- Houses a floor robot's right drive wheel on its sprung arm; 100,000 a year, indoors, dusty.
- Datum: ground under the robot's middle; x rearward, y right, z up, in mm.
- Chassis floor at z 20.5, with fixing points at (-72, 95), (-27, 102) and (25, 146). Ceiling at z 73.
- Wheel: 68 across, y 112 to 128, axle at x 0, z 34.
- Arm: turns on a 4 mm pin along y at x -69, z 34; hub from y 103.3 to 135.7. It falls 23° and must stop at both ends. Raised, its gear case has a flat top at z 47, y 129 to 147, ahead of the axle, broken by screw posts up to z 50.5 at x -10 and -42; covered, it reaches y 151. Its motor reaches y 90 at x -50.
- Lowered, a blade on the arm, y 109 to 129, reaches x -59, z 55, and must press a microswitch, 12.8 x 6.5 x 5.8.
- A spring pulls forward with 24 N at y 132, z 53.5. Its loop, 4.4 inside, ends at x 35.4 and is hooked on last.
- Tyre load up to 30 N. Leads leave upward with a plug of 17.8 x 4.5.

The bracket has to hold a pivot, a spring, two stops and a switch in fixed relation, so I make them one ABS moulding with 2 mm walls. It is an open-bottomed box on the chassis floor. The roof lies at z = 58 inside and rises to 69.5 only over the tyre, which leaves 1.5 mm above the rubber and 1.5 mm under the ceiling.

Slides core the 4.2 mm pivot holes. The spring's loop drops over a 4 mm post on a gusset of the rear wall, only 0.5 mm above its foot. The post sees mainly shear, 24 / 12.6 = 1.9 MPa, which suits a plastic under constant load. A barb keeps the loop down, and a window through roof and rear wall lets a spring hook draw it on.

One rib from the roof meets the gear case at z = 47, and another meets the blade at full drop. The switch hangs beside that second rib. An 8 mm wide slot passes both leads and their plug.

The part in build123d (millimetres):

```python
"""Right bracket."""

from functools import cache
from math import cos, radians, sin, tan
from build123d import *

WALL = 2.2  # thickness of the screw feet
DRAFT = 0.6
LEAN = tan(radians(DRAFT))
SHUT = 3  # degrees that an edge leans where the mould's halves shut on each other
COVE = 1  # radius of inside corners between walls; outside, one wall more
SIDES = (-1, 1)
CLEAR = 3.2
R = 175
FLOOR = 20.5
SWITCH_PITCH = 6.5
SWITCH_PRESSED = 6.1
SWITCH_PEG, SWITCH_PILOT, SWITCH_BOSS = 1.96, 1.3, 4.2  # it stands on a peg, and an ST1.7 screw holds it
WHEEL_R = 34
ARM_Y = 129
ARM_HALF = 13
PIVOT_X = -69
PIVOT_D = 4
DROP = 23
BLADE_H, BLADE_T = 23.3, 2.4
ANCHOR_D = 4
HOOK_THROAT = 1.6
HOOK_H = 3.2
HOOK_BARB = 1
ANCHOR_WINDOW = 7.6
SPRING_Y = 132
SPRING_RISE = 19.5
HOOK_X = (-63.5, 31)
HOUSE = [(-75, 103), (-64.5, 103), (-64.5, 87), (-35, 87), (-35, 110), (37, 110), (37, 138), (17, 138), (17, 152), (-64.5, 152), (-64.5, 136), (-75, 136)]
HOUSE_T, HOUSE_ROOF, HUMP = 2, 58, (-27, 27, 110.8, 130, 69.5)
HOUSE_SCREWS = [(-72, 95), (-27, 102), (25, 146)]
MOTOR_LEAD, SWITCH_LEAD, DROP_SWITCH_Y = (-50, 93), (-42, 116), 116
LEAD_SLOT = 8  # joins both leads' ways, and passes their JST PH plug of 17.8 x 4.5
HOOK_Z = SPRING_RISE - 0.5  # the shoulder under the spring's loop, above the pivot
BLADE_REACH = PIVOT_X + BLADE_H * sin(radians(DROP)) + BLADE_T / 2 * cos(radians(DROP))


def cut(*shapes):
    add(list(shapes), mode=Mode.SUBTRACT)


def prism(sketch, z0, z1, angle=DRAFT):
    """The outline at z0, drawn in by the draft angle on its way to z1."""
    way = 1 if z1 > z0 else -1
    with BuildPart() as body:
        extrude(sketch.moved(Pos(0, 0, z0)), abs(z1 - z0), dir=(0, 0, way))
        if angle:
            draft([f for f in body.faces() if abs(f.normal_at().Z) < 0.01], Plane((0, 0, z0), z_dir=(0, 0, way)), angle)
    return body.part


def level_edges(shape, z):
    return shape.edges().filter_by(lambda e: all(abs((e @ t).Z - z) < 1e-3 for t in (0, 0.5, 1)))


def rounded_end(body, z, radius):
    """The body with the rim of its flat end at z rounded."""
    with BuildPart() as rounded:
        add(body)
        fillet(level_edges(rounded, z), radius)
    return rounded.part


def tub(outline, mouth, floor, convex, concave=COVE, angle=DRAFT):
    """A drafted prism with its upright corners rounded, and its floor's rim like the convex ones."""
    with BuildPart() as body:
        add(prism(outline, mouth, floor, angle))
        upright = lambda: body.edges().filter_by(lambda e: abs((e % 0.5).Z) > 0.9)
        corners = upright()
        inner = corners.filter_by(lambda e: e.is_interior)
        outer = [e.center() for e in corners if e not in inner]
        if inner:
            fillet(inner, concave)
        fillet([upright().sort_by_distance(point)[0] for point in outer] + level_edges(body, floor), convex)
    return body.part


def block(x0, x1, y0, y1, z0, z1, corner=0, angle=DRAFT):
    with BuildSketch() as outline, Locations(((x0 + x1) / 2, (y0 + y1) / 2)):
        RectangleRounded(abs(x1 - x0), abs(y1 - y0), corner) if corner else Rectangle(abs(x1 - x0), abs(y1 - y0))
    return prism(outline.sketch, z0, z1, angle)


def pegs(points, d, z0, z1, angle=DRAFT):
    """Round posts or core pins, d across at z0."""
    with BuildSketch() as outline:
        Circle(d / 2)
    one = prism(outline.sketch, z0, z1, angle)
    return [one.moved(Pos(*p)) for p in points]


def peg(d, z0, z1, at=(0, 0), angle=DRAFT):
    return pegs([at], d, z0, z1, angle)[0]


def holes(points, d, z0, z1):
    return pegs(points, d, z0, z1, 0)


def rod(d, z0, z1, at=(0, 0)):
    return peg(d, z0, z1, at, 0)


def rod_y(d, y0, y1, x, z):
    return rod(d, y0, y1, (x, -z)).moved(Rot(-90, 0, 0))


def polygon(points, grow=0):
    with BuildSketch() as outline:
        Polygon(*points, align=None)
        if grow:
            offset(amount=grow, kind=Kind.INTERSECTION)
    return outline.sketch


def along_y(sketch, y0, y1):
    """A side view (x, z), carried from y0 to y1."""
    return prism(sketch, -y0, -y1, 0).moved(Rot(90, 0, 0))


def common(*shapes):
    with BuildPart() as body:
        add(shapes[0])
        for shape in shapes[1:]:
            add(shape, mode=Mode.INTERSECT)
    return body.part


FAR = R + 30


def drop_switch_holes():
    """The screw's, then the peg's."""
    return [(BLADE_REACH + SWITCH_PRESSED, DROP_SWITCH_Y + s * SWITCH_PITCH / 2) for s in SIDES]


def bracket_room(grow=0):
    x0, x1, y0, y1, top = HUMP
    hump = block(x0 - grow, x1 + grow, y0 - grow, y1 + grow, HOUSE_ROOF - COVE, top + grow, COVE + grow + 0.5)
    with BuildPart() as room:
        add([tub(polygon(HOUSE, grow), FLOOR, HOUSE_ROOF + grow, COVE + grow, COVE + HOUSE_T - grow), rounded_end(hump, top + grow, COVE + grow)])
        fillet(room.edges(Select.NEW), COVE)
    return room.part


def bracket_pins():
    """The two cross holes for the pivot pin."""
    inner, outer = HOUSE[0][1], HOUSE[-1][1]
    return [rod_y(PIVOT_D + 0.2, inner - 6, inner + 1, PIVOT_X, WHEEL_R), rod_y(PIVOT_D + 0.2, outer - 1, outer + 6, PIVOT_X, WHEEL_R)]


def anchor_window(side):
    """Through roof and rear wall: a spring hook reaches in here, draws the spring straight back and drops its loop over the post."""
    y = side * SPRING_Y
    return block(HUMP[1] + HOUSE_T + 0.6, HOUSE[5][0] + 6, y - ANCHOR_WINDOW / 2, y + ANCHOR_WINDOW / 2, WHEEL_R + HOOK_Z, HOUSE_ROOF + 3, angle=-SHUT)


def lead_slot():
    with BuildSketch() as outline:
        SlotCenterPoint((Vector(MOTOR_LEAD) + Vector(SWITCH_LEAD)) / 2, SWITCH_LEAD, LEAD_SLOT)
    return outline.sketch


@cache
def make_right_bracket():
    roof, (switch_screw, switch_peg) = HOUSE_ROOF + 1, drop_switch_holes()
    with BuildPart() as bracket:
        add(bracket_room(HOUSE_T))
        add([block(x - 6.8, x + 6.8, y - 6.8, y + 6.8, FLOOR, FLOOR + WALL, 2.5, 0) for x, y in HOUSE_SCREWS])
        cut(bracket_room())
        cut(anchor_window(1))
        # The spring's anchor: a barbed post on a gusset of the rear wall
        x, wall, shelf = HOOK_X[1] + ANCHOR_D / 2, HOUSE[5][0] + 0.8, WHEEL_R + HOOK_Z
        gusset = polygon([(HOOK_X[1], shelf), (HOOK_X[1] + 0.05, shelf - 3), (wall, shelf - 14), (wall, shelf)])
        add([common(along_y(gusset, 0, FAR), block(0, FAR, SPRING_Y - ANCHOR_D / 2 - 0.1, SPRING_Y + ANCHOR_D / 2 + 0.1, shelf, shelf - 14)),
             peg(ANCHOR_D, shelf, shelf + HOOK_H, (x, SPRING_Y)),
             block(x, x + ANCHOR_D / 2 + HOOK_BARB, SPRING_Y - 1.3, SPRING_Y + 1.3, shelf + HOOK_THROAT, shelf + HOOK_H)])
        add([block(-1, 1, ARM_Y + 8, HOUSE[8][1] - 5, roof, WHEEL_R + ARM_HALF - 8 * LEAN),  # upper stop
             block(BLADE_REACH - 0.08, BLADE_REACH + 8, ARM_Y - 5.6, ARM_Y - 2.6, roof, HOUSE_ROOF - 6),  # lower stop
             peg(SWITCH_BOSS, roof, HOUSE_ROOF + 4.6, switch_screw), rod(SWITCH_PEG, HOUSE_ROOF - 3, roof, switch_peg)])
        cut(*bracket_pins(), rod(SWITCH_PILOT, HOUSE_ROOF, HOUSE_ROOF + 5, switch_screw), *holes(HOUSE_SCREWS, CLEAR, FLOOR, FLOOR + WALL),
            prism(lead_slot(), HOUSE_ROOF - 1, roof + 2, 0))
    return bracket.part


result = make_right_bracket()
```
